- Takes the drive from a servo's motor and passes it to the small steel pinion that carries it.
- Driven by a brass pinion: 14 teeth, module 0.3, 20°, profile shift +0.3, centre distance 8.4 mm, ratio 3:1.
- Sits on the steel pinion's own teeth, turned down to 4.43 mm across. The length of that seat will be made to suit this wheel.
- Room: 1.9 mm high from the steel pinion's end face, where the next wheel begins. A 5 mm shaft turns 9.3 mm from the axis.
- Up to 5,670 rpm; 0.19 N·m at stall, for two seconds at most.
- Greased and sealed in.
- Yearly need: 30,000.

Three times 14 is 42 teeth, and the pinion's shift of +0.3 is answered by −0.3 to keep the centre distance at 8.4. That gives 13 mm over the tips, and 0.3 mm of air to the shaft beside it.

The teeth carry 0.19 / 0.0063 = 30 N. Brass is enough for that, so the wheel is turned from bar and hobbed, with no heat treatment. A face of 1.5 mm leaves 0.4 to the wheel above.

The bore is plain, 4.4 mm, and goes on the 4.43 mm seat with 0.03 of interference. The seat's hard serrations bite into the brass, so no key is cut. The web is left solid: at this thickness, lightening holes would save almost nothing.

CAD program (build123d, mm):

```python
"""First wheel."""

import math
from collections import namedtuple
from build123d import *

Mesh = namedtuple("Mesh", "module pinion teeth shift pinion_d wheel_d z0 z1")
MESHES = [
    Mesh(0.3, 14, 42, 0.3, 4.95, 13, 40.4, 41.9),
    Mesh(0.3, 14, 48, 0.25, 4.9, 14.7, 42.3, 44.1),
    Mesh(0.4, 10, 35, 0.4, 5, 14.45, 39.7, 41.9),
    Mesh(0.5, 10, 34, 0.4, 6.25, 17.6, 35.9, 39.3),
    Mesh(0.6, 12, 35, 0.3, 8.7, 21.85, 30.5, 35.5),
]
BACKLASH = 0.03
END_PLAY = 0.1
SEAT_D = {1: 4.4, 2: 4.4, 3: 5.8, 4: 8}  # the pinion's teeth, turned down: a serrated seat for its wheel
Key = namedtuple("Key", "seat_l tip_d bore_d")
KEYS, KEY_PLAY = {3: Key(0.9, 5.3, 4.6), 4: Key(1.4, 7.5, 6.6)}, 0.03


def polar(origin, distance, angle):
    return origin[0] + distance * math.cos(math.radians(angle)), origin[1] + distance * math.sin(math.radians(angle))


def section(points):
    """The half section of a round piece, from (radius, z)."""
    with BuildSketch(Plane.XZ) as half:
        Polygon(*points, align=None)
    return half.sketch


def tooth_gap(module, teeth, shift, tip_d, pressure=20, backlash=BACKLASH, depth=1.25):
    """One gap between involute teeth, with a round root, about +x."""
    alpha, pitch_r = math.radians(pressure), module * teeth / 2
    base_r, root_r, tip_r = pitch_r * math.cos(alpha), pitch_r - module * (depth - shift), tip_d / 2 + 0.02
    foot_r = root_r + 0.3 * module
    flank_r = max(base_r, foot_r)
    thickness = module * (math.pi / 2 + 2 * shift * math.tan(alpha)) - backlash

    def flank(r):
        roll = math.acos(min(base_r / r, 1))
        half_tooth = thickness / (2 * pitch_r) + math.tan(alpha) - alpha - math.tan(roll) + roll
        return polar((0, 0), r, 180 / teeth - math.degrees(half_tooth))

    foot, tip = flank(foot_r), flank(tip_r)
    with BuildSketch() as gap:
        with BuildLine():
            ThreePointArc(flank(flank_r), flank(0.6 * flank_r + 0.4 * tip_r), tip)
            if flank_r > foot_r:
                Line(foot, flank(flank_r))
            mirror(about=Plane.XZ)
            ThreePointArc(foot, (root_r, 0), (foot[0], -foot[1]))
            Polyline(tip, (tip_r + module, 0), (tip[0], -tip[1]))
        make_face()
    return gap.sketch


def tooth_gaps(module, teeth, *form):
    """All gaps of a gear; a tooth points along +x."""
    gap = tooth_gap(module, teeth, *form)
    with BuildSketch() as gaps:
        with PolarLocations(0, teeth, 180 / teeth):
            add(gap)
    return gaps.sketch


def wheel_section(n):
    mesh = MESHES[n - 1]
    seat, tip, width = SEAT_D[n] / 2, mesh.wheel_d / 2, mesh.z1 - mesh.z0
    if n not in KEYS:
        return [(seat, 0), (tip, 0), (tip, width), (seat, width)]
    hole, step = KEYS[n].bore_d / 2, KEYS[n].seat_l + END_PLAY
    return [(seat, 0), (tip, 0), (tip, width), (hole, width), (hole, step), (seat, step)]


def keyed_bore(n):
    """The broached bore of a wheel: its pinion's outline, between the drilled hole and the lowered tips."""
    mesh, key = MESHES[n], KEYS[n]
    with BuildSketch() as outline:
        Circle(key.tip_d / 2 + 2 * KEY_PLAY)
        add(tooth_gaps(mesh.module, mesh.pinion, mesh.shift, mesh.pinion_d, 20, BACKLASH - 2 * KEY_PLAY), mode=Mode.SUBTRACT)
        Circle(key.bore_d / 2)
    return outline.sketch


n = 1

mesh = MESHES[n - 1]
with BuildPart() as wheel:
    revolve(section(wheel_section(n)), Axis.Z)
    extrude(tooth_gaps(mesh.module, mesh.teeth, -mesh.shift, mesh.wheel_d), mesh.z1 - mesh.z0, mode=Mode.SUBTRACT)
    if n in KEYS:
        extrude(keyed_bore(n), mesh.z1 - mesh.z0, mode=Mode.SUBTRACT)

result = wheel.part
```
